Please design the pinion that lifts a blade-driving rack by 22 mm and lowers it again at every cut. All distances are from the motor's flange face, along its shaft.

The shaft is 5 mm in diameter and ends at 24 mm. It has a flat from 9 mm to its end, 2 mm from the axis. A mounting plate fills the first 5 mm. The rack has module 1 and a 20° pressure angle, and occupies 15 to 20 mm. Its reference line runs 6.75 mm from the shaft's axis.

The rack force is 69 N rated and 86 N at peak. The space is closed off from the crop and lubricated with food-grade grease, but the machine lives outdoors and must not rust. Five a year.

The rack's line is 6.75 mm from the axis. Thirteen teeth of module 1 have a pitch radius of 6.5 mm, and a profile shift of 0.25 makes up the rest. The shift also matters for strength: 13 teeth need at least (17 − 13)/17 = 0.235 to avoid undercut.

The shifted teeth have a root diameter of 11 mm. The hub has the same diameter, so the hob runs out over it. The teeth are 7 mm wide and cover the 5 mm rack with some room for position.

At 86 N the root stress is about 86 / (5 × 1 × 0.3) = 57 MPa, which 303 stainless carries easily. It also resists rust and machines well. The blank is turned, then hobbed.

The bore is 5.02 mm. An M3 set screw, 11 mm from the toothed end, presses on the shaft's flat. The hub leaves 3 mm of wall for its thread.

The model, in build123d:

```python
"""Rack pinion. The toothed end lies on z = 0, 21.5 mm from the motor's flange face, and z points back to the motor."""

import math
from build123d import *

MODULE = 1
RACK_PINION_TEETH = 13
RACK_PINION_SHIFT = 0.25
BACKLASH = 0.08
GEAR_FACE = 7
GEAR_L = 15
RACK_PINION_HUB = 11
PINION_BORE = 5.02
SET_SCREW_Z = 11
LOW, HIGH = (Align.CENTER, Align.CENTER, Align.MIN), (Align.CENTER, Align.CENTER, Align.MAX)
EAST, WEST, BACK, FRONT, UP, DOWN = (Vector(v) for v in ((1, 0, 0), (-1, 0, 0), (0, 1, 0), (0, -1, 0), (0, 0, 1), (0, 0, -1)))


def seat(at, normal=UP, along=None):
    """A place whose z is the normal."""
    return Plane(origin=at, x_dir=along, z_dir=normal).location


def bore(d, depth, lead_in=0):
    """A flat-bottomed hole down from each current location."""
    Cylinder(d / 2, depth, align=HIGH, mode=Mode.SUBTRACT)
    if lead_in:
        Cone(d / 2, d / 2 + lead_in, lead_in, align=HIGH, mode=Mode.SUBTRACT)


def gear_outline(teeth, shift=0):
    """Involute teeth of 20 degrees, one of them on +x."""
    pitch, pressure = MODULE * teeth / 2, math.radians(20)
    base, tip, root = pitch * math.cos(pressure), pitch + MODULE * (1 + shift), pitch - MODULE * (1.25 - shift)
    involute = lambda a: math.tan(a) - a
    half = lambda r: (MODULE * (math.pi / 2 + 2 * shift * math.tan(pressure)) - BACKLASH) / (2 * pitch) + involute(pressure) - involute(math.acos(min(base / r, 1)))
    polar = lambda r, a: (r * math.cos(a), r * math.sin(a))
    start, step, edges = max(base, root), 2 * math.pi / teeth, []
    for a in (k * step for k in range(teeth)):
        for side in (-1, 1):
            edges.append(Edge.make_three_point_arc(*(polar(r, a + side * half(r)) for r in (start, (start + tip) / 2, tip))))
            if root < base:
                edges.append(Edge.make_line(polar(root, a + side * half(root)), polar(start, a + side * half(start))))
        edges.append(Edge.make_three_point_arc(*(polar(tip, a + k * half(tip)) for k in (-1, 0, 1))))
        edges.append(Edge.make_three_point_arc(polar(root, a + half(root)), polar(root, a + step / 2), polar(root, a + step - half(root))))
    return Face(Wire.combine(edges)[0])


teeth = RACK_PINION_TEETH
shift = RACK_PINION_SHIFT
hub = RACK_PINION_HUB
hole = PINION_BORE

with BuildPart() as gear:
    extrude(gear_outline(teeth, shift), amount=GEAR_FACE, dir=UP)
    Cylinder(hub / 2, GEAR_L, align=LOW)
    with Locations((0, 0, GEAR_L)):
        bore(hole, GEAR_L)
    with Locations(seat((0, hub / 2, SET_SCREW_Z), BACK)):
        bore(3, hub / 2)

result = gear.part
```
